Where a water-sensing rope enters its connector, the soldered joints must be kept dry and undisturbed. This piece does that, 5,000 times a year, at −10 to 70 °C.

Datum: the insulator's tail face, forward positive; the tail is 12.5 mm across.
- Cup in the tail: 10 mm at the mouth, 9.76 at its floor at 11.5. Two 2.4 mm wells, 2.9 mm either side of the axis and square to the contacts' row, go on to 16.5 on the key's side and 22.5 opposite.
- Two contacts at ±2.8 mm: 2 mm stems from the floor back to −5, with 3.9 mm collars.
- Bare 0.3 mm cores from −5 to −8.5, then 0.9 mm jackets.
- Two 3.7 mm strands, cut at −13.5. Behind −26 they form a closed 6 mm twist; from there to −16 they open out to 8.5 mm across. Strands and jackets are etched for bonding.
- A boot 16.8 mm across is moulded over it later and needs a wall of at least 2 mm, ending beyond −30.

Bare 0.3 mm cores won't stand a hard injection, so I mould this in place from hot-melt polyamide at low pressure. It takes its inner shape from what it surrounds. The opened strands stand 1.1 mm apart, which lets the melt close round each one; water creeping along the seam between them meets solid material. Ahead of their cut ends, 5 mm of each wire's jacket is enclosed on its own.

The front fills the cup to its floor. Behind the tail the body is 11.2 mm across, which laps 0.6 mm over the tail's face, covers the spread strands by 1.35 mm and leaves the boot a 2.8 mm wall. It keeps that size back to −22, then tapers to 8 mm at −26, where the twist is closed again and the tool can shut on it. At that end the cover over the strands is 1 mm.

The model, in CadQuery:

```python
"""Female inner seal. The wells are drawn full, without their cushions of air.

z runs forward along the connector's axis; the tail's face, the brief's datum, is at z = -5.
"""

import math
import cadquery as cq

DRAFT = 0.6
SLOPE = math.tan(math.radians(DRAFT))
CONTACT_X = 2.8
ROPE_D = 6
STRAND_D = 3.7  # the strands flatten against each other; they are drawn round and overlapping
STRAND_R = (ROPE_D - STRAND_D) / 2
WIRE_D, WIRE_R = 0.9, 1.8  # the wires lie below the crests
CORE_D = 0.3  # stranded 30 AWG conductor, bared at the ends
LAY, STEP = 20, 2.5
STRAND_ANGLES, WIRE_ANGLES = (90, 270), (0, 180)
OPEN_Z, OPEN_L, STRAND_OPEN_R = -31, 10, 2.4
CUT_Z, STRIP_Z = -18.5, -13.5  # where the strands end, and the conductive jackets
STRAND_RS, WIRE_RS = (STRAND_R, STRAND_OPEN_R), (WIRE_R, CONTACT_X)
TAIL_Z = -5
CUP_D = 10
FEMALE_CUP_Z = 6.5
WELL_D, WELL_Y = 2.4, 2.9  # two core-outs in the cup's floor, which take the shut-in air away from the contacts
FEMALE_WELL_ZS = (11.5, 17.5)
PIN_D = 1.5
SHANK_D, SHANK_L, SHANK_LEAD = 2.8, 3, 0.9  # press seat
STOP_D, STOP_L = 3.9, 0.8
STEM_D, STEM_ROOT = 2, 0.2
LUG_Z = TAIL_Z - 5  # the stems' ends, in the connector's frame
LUG_DEPTH = 3.5
SEAL_D, SEAL_Z, SEAL_END_D = 11.2, -27, 8
SEAL_END_Z = OPEN_Z  # here, as at the boot's end, the strands lie side by side in the tool's parting


def contacts(z):
    return [(x, 0, z) for x in (CONTACT_X, -CONTACT_X)]


def opened(z):
    """How far the lay is opened out, from 0 to 1."""
    return min(max((z - OPEN_Z) / OPEN_L, 0), 1)


def twist_at(z):
    return 360 / LAY * (max(OPEN_Z - z, 0) + OPEN_L / 2 * (1 - opened(z)) ** 2)


def in_connector(angle, radii, z0, z1):
    """Points of a strand or wire between two levels; radii: in the lay, and opened out."""
    points = []
    for k in range(round((z1 - z0) / STEP) + 1):
        z = z0 + k * STEP
        r = radii[0] + (radii[1] - radii[0]) * math.sin(math.pi / 2 * opened(z)) ** 2
        a = math.radians(angle + twist_at(z))
        points.append(cq.Vector(r * math.cos(a), r * math.sin(a), z))
    return points


def cord(points, d):
    """A round cord through the points, swept a turn at a time."""
    curve = cq.Edge.makeSpline(points, parameters=list(range(len(points))))
    turns = math.ceil(len(points) * STEP / LAY)
    ends = [curve.paramAt(k / turns) for k in range(turns + 1)]
    path = cq.Wire.assembleEdges([curve.trim(u0, u1) for u0, u1 in zip(ends, ends[1:])])
    start = cq.Plane(origin=curve.positionAt(0), normal=curve.tangentAt(0))
    return cq.Workplane(start).circle(d / 2).sweep(path, transition="transformed")


def cup_r(z):
    return CUP_D / 2 - (z - TAIL_Z) * SLOPE


def wells(cup_z, ends):
    """The core-outs in a cup's floor."""
    cones = [cq.Solid.makeCone(WELL_D / 2, WELL_D / 2 - (end - cup_z) * SLOPE, end - cup_z, pnt=cq.Vector(0, y, cup_z))
             for y, end in zip((WELL_Y, -WELL_Y), ends)]
    return cq.Workplane("XY").newObject(cones).combine()


def stem_outline(cup_z):
    """What pin and socket share, as radius and level: stem, stop collar and press seat."""
    return [(STEM_D / 2, LUG_Z - cup_z), (STEM_D / 2, -STOP_L - STEM_ROOT), (STEM_D / 2 + STEM_ROOT, -STOP_L), (STOP_D / 2, -STOP_L),
            (STOP_D / 2, 0), (SHANK_D / 2, 0), (SHANK_D / 2, SHANK_L)]


def stem(cup_z, front_d):
    """A contact up to the cone that leads its seat in, with the solder cup full."""
    return (
        cq.Workplane("XZ")
        .polyline([(0, LUG_Z - cup_z), *stem_outline(cup_z), (front_d / 2, SHANK_L + SHANK_LEAD), (0, SHANK_L + SHANK_LEAD)])
        .close()
        .revolve(360, (0, 0, 0), (0, 1, 0))
    )


def seal_outside(cup_z):
    return (
        cq.Workplane("XZ")
        .polyline([(0, cup_z), (cup_r(cup_z), cup_z), (CUP_D / 2, TAIL_Z), (SEAL_D / 2, TAIL_Z), (SEAL_D / 2, SEAL_Z),
                   (SEAL_END_D / 2, SEAL_END_Z), (0, SEAL_END_Z)])
        .close()
        .revolve(360, (0, 0, 0), (0, 1, 0))
    )


def wired_end(cup_z):
    """What an inner seal is moulded round: the rope's opened end, its bared cores and the contacts' stems."""
    cords = [cord(in_connector(angle, radii, OPEN_Z - 2 * STEP, end_z), d).val()
             for angles, radii, end_z, d in ((STRAND_ANGLES, STRAND_RS, CUT_Z, STRAND_D), (WIRE_ANGLES, WIRE_RS, STRIP_Z, WIRE_D)) for angle in angles]
    cores = (
        cq.Workplane("XY")
        .pushPoints(contacts(STRIP_Z - CORE_D))
        .circle(CORE_D / 2)
        .extrude(LUG_Z + LUG_DEPTH - STRIP_Z)
    )
    contact = stem(cup_z, PIN_D)
    part = cq.Workplane("XY").newObject(cords).combine().union(cores)
    for place in contacts(cup_z):
        part = part.union(contact.translate(place))
    return part


cup_z = FEMALE_CUP_Z
well_zs = FEMALE_WELL_ZS

result = seal_outside(cup_z).union(wells(cup_z, well_zs)).cut(wired_end(cup_z))
```
